Two of these flat springs guide the moving core of a vibration isolator's leg and carry its share of the payload. They must let it move along its axis without friction and hold it firmly sideways.

- Hub: a 6 mm shaft, clamped between faces of about Ø10.
- Rim: lies in a Ø53 recess and is clamped outside Ø41.
- Six M3 screws pass the rim on a 47 mm circle, the first at 30°. Two 3 mm dowels pass it on the same circle at 120° and 240°, and fix the angle.
- Axial rate: 100 to 150 N/mm each.
- Steady load: 50 N each.
- Travel, from flat and with the sag under the steady load included: 1.1 mm each way in vibration, and 2.2 mm in rare knocks without taking a set.
- Indoors, dry; 24 a year.

A plain disc between Ø10 and Ø41 would be far too stiff along the axis, so three slots turn it into three long arms. The arms stay wide in the plane of the sheet, which keeps the hub stiff sideways.

Each slot is 1.2 mm wide, winds outward and ends in a hook at the clamp, to spread the stress along the arm. I estimate 120 N/mm, 510 MPa at 1.1 mm and about twice that at 2.2 mm. The strip is to spring back from 1300 MPa; ordinary full-hard 301 is only sure to about 965 MPa, so at 1.5 mm thickness this must be agreed with the supplier and tested. For vibration the cut edges are electropolished, which should give an endurance of 540 MPa. The margin is thin and needs a fatigue test.

Laser cutting suits 24 a year and needs no tool. The disc is Ø52.85 for the recess. The screw holes are Ø3.4 and only clear; the centre hole and the two Ø3.05 dowel holes are reamed, since they locate the spring.

The part in build123d (millimetres):

```python
"""Diaphragm."""

import math
from build123d import *

CLEAR = {3: 3.4, 5: 5.5, 8: 9}
RIM_SCREW = 3
RIM_SCREWS = 6
RIM_PCD = 47
RIM_START = 30
PIN_ANGLES = (120, 240)
DIAPHRAGM_D, DIAPHRAGM_T, DIAPHRAGM_PIN_HOLE = 52.85, 1.5, 3.05
SLOTS, SLOT_W, SLOT_START, SLOT_ANGLE, SLOT_HEADING = 3, 1.2, 4.2, 18, -2
SLOT_ARCS = ((2.8, 134), (27, 22), (6.4, 111), (172, 5), (8.6, 93), (48.5, 12), (2.4, -110))  # radius and turn
ROD_SEAT_D = 6


def cosd(angle):
    return math.cos(math.radians(angle))


def sind(angle):
    return math.sin(math.radians(angle))


def on_rim(*angles):
    """Points on the circle of the rim screws."""
    return [(RIM_PCD / 2 * cosd(a), RIM_PCD / 2 * sind(a)) for a in angles]


def spiral_slot():
    """A run of arcs that winds outward from +X."""
    point, heading = Vector(SLOT_START, 0), Vector(cosd(SLOT_HEADING), sind(SLOT_HEADING))
    with BuildLine() as spiral:
        for radius, turn in SLOT_ARCS:
            arc = JernArc(point, heading, radius, turn)
            point, heading = arc @ 1, arc % 1
    with BuildSketch() as slot:
        SlotArc(spiral.wire(), SLOT_W)
    return slot.sketch


def diaphragm_blank():
    """All that the laser cuts."""
    slot = spiral_slot()
    with BuildSketch() as blank:
        Circle(DIAPHRAGM_D / 2)
        with PolarLocations(RIM_PCD / 2, RIM_SCREWS, RIM_START):
            Circle(CLEAR[RIM_SCREW] / 2, mode=Mode.SUBTRACT)
        with PolarLocations(0, SLOTS, SLOT_ANGLE):
            add(slot, mode=Mode.SUBTRACT)
    return blank.sketch


blank = diaphragm_blank()
with BuildPart() as diaphragm:
    extrude(blank, DIAPHRAGM_T)
    Hole(ROD_SEAT_D / 2)
    with Locations(*on_rim(*PIN_ANGLES)):
        Hole(DIAPHRAGM_PIN_HOLE / 2)

result = diaphragm.part
```
